This short shaft drives a rice-forming roller that the cook pulls off by hand for washing. It carries a gear in the drive bay and reaches through the wall into the food zone.

Positions along the axis are from the wall's food-side face, positive into the drive bay.
- Two ball bearings, bore 8 mm, fill 3.4 to 8.4 and 16.2 to 21.2.
- The gear between them is 7.4 mm wide, with a 10.04 mm bore and a flat 4.12 mm from its centre.
- A lip seal for an 8 mm shaft sits from -1.2 to 2.0.
- The roller's steel socket starts at -2.2: bore 8.2 mm, with a cross slot 3.2 mm wide and 5 mm deep, outside diameter 18 mm. The bore is blocked from -9.2 on.

Torque is 4 N m at 43 rpm, and 7 N m in a jam. The roller adds 75 N sideways. Vinegar and wash water reach the socket end. 1,200 a year.

The shaft has to turn the roller yet let go of it with a straight pull, so the drive is a cross pin that enters the socket's slot. A 3 mm pin, pressed into a reamed 2.98 mm hole at -4.5, sits inside the slot's depth.

At 7 N m the section at this hole is the weakest: 7,000/(π x 8³/16 - 2.98 x 8²/6) = 102 MPa in shear. That is near what annealed 303 bears, so the shaft keeps its full 8 mm at the pin's axis.

From 0.7 mm past that axis the nose tapers from 8 to 6.6 mm, which guides a roller held by hand. It ends at -8.9, 0.3 mm short of the blocked bore.

The gear's seat is 10 mm across and 7.4 mm long, with a flat 4.1 mm from the axis. Its shoulders leave 0.2 mm to each bearing, so nothing binds. All of it is turned from 303, which machines well and resists the wet end; the flat is milled.

CAD program (FreeCAD, mm):

```python
"""Roller shaft."""

import FreeCAD as App
import Part
from FreeCAD import Vector

SHEET = 2
WET = 128  # the inner walls' faces in the food zone
HEAD_END = 125.8
DRIVE_PIN_X = 123.5
PIN_D = 3
INSERT_LENGTH = 10
CORE_SPIGOT = 3
SHIM, END_FLOAT = 0.3, 0.4  # a shim's thickness, and the shaft's whole play between its bearings
ARM_IN = 5 + SHIM
LONG_POST = 22
SHORT_POST = 12
POST_WASHER = 1
ARM_OUT = ARM_IN + SHORT_POST
GEAR_PLATE = LONG_POST + POST_WASHER
BEARING_W = 5
BEARING_FLANGE = 1.1
SHAFT_D = 8
SEAT_D = 10
SEAT_FLAT = 4.1
SHOULDER = BEARING_FLANGE + END_FLOAT / 2  # from a plate to the shoulder of its shaft
SEAT_FROM, SEAT_TO = ARM_IN + SHEET + SHOULDER, ARM_OUT - SHOULDER
JOURNAL_D = SHAFT_D + 0.009  # m5, a light press, for the upper roller's shaft; this one's journals are SHAFT_D
TIGHT = 0.02  # holes for pins are reamed this much under size


def turned(profile):
    """Revolves (radius, height) points about the z axis."""
    points = [Vector(r, 0, z) for r, z in profile]
    face = Part.Face(Part.makePolygon(points + points[:1]))
    return face.revolve(Vector(0, 0, 0), Vector(0, 0, 1), 360)


def stepped(start, steps, lead=0.4):
    """The profile of a shaft from (diameter, end) steps, with a lead-in at each end."""
    points, z = [], start
    for d, end in steps:
        points += [(d / 2, z), (d / 2, end)]
        z = end
    (r0, z0), (r1, z1) = points[0], points[-1]
    return [(0, z0), (r0 - lead, z0), (r0, z0 + lead), *points[1:-1], (r1, z1 - lead), (r1 - lead, z1), (0, z1)]


INSERT_BACK = INSERT_LENGTH - HEAD_END


def flat(shape, x, z0, z1):
    return shape.cut(Part.makeBox(10, 20, z1 - z0, Vector(x, -10, z0)))


def cross_hole(shape, z, d=PIN_D - TIGHT):
    return shape.cut(Part.makeCylinder(d / 2, 40, Vector(-20, 0, z), Vector(1, 0, 0)))


def journalled(seat_from, seat_to, end, d):
    """The steps of a shaft with a gear's seat between two journals."""
    return [(SHAFT_D, seat_from - BEARING_W - END_FLOAT), (d, seat_from), (SEAT_D, seat_to), (d, end)][d == SHAFT_D:]


def make_upper_roller_shaft(journal=JOURNAL_D):
    """The shape that this shaft shares with the upper roller's. Its nose tapers from 0.7 past the cross pin's axis, to lead the roller's socket on; its tip stops the roller where the socket's bore is blocked."""
    pin, tip = DRIVE_PIN_X - WET, -INSERT_BACK + CORE_SPIGOT + 0.3 - WET
    nose = [(0, tip), (2.4, tip), (3.3, tip + 0.8), (SHAFT_D / 2, pin - 0.7)]
    shaft = turned([*nose, *stepped(pin, journalled(SEAT_FROM, SEAT_TO, SEAT_TO + BEARING_W, journal), 0.6)[3:]])
    return cross_hole(shaft, pin)


shaft = make_upper_roller_shaft(SHAFT_D)
shaft = flat(shaft, SEAT_FLAT, 0, GEAR_PLATE)

result = shaft
Part.show(result)
```
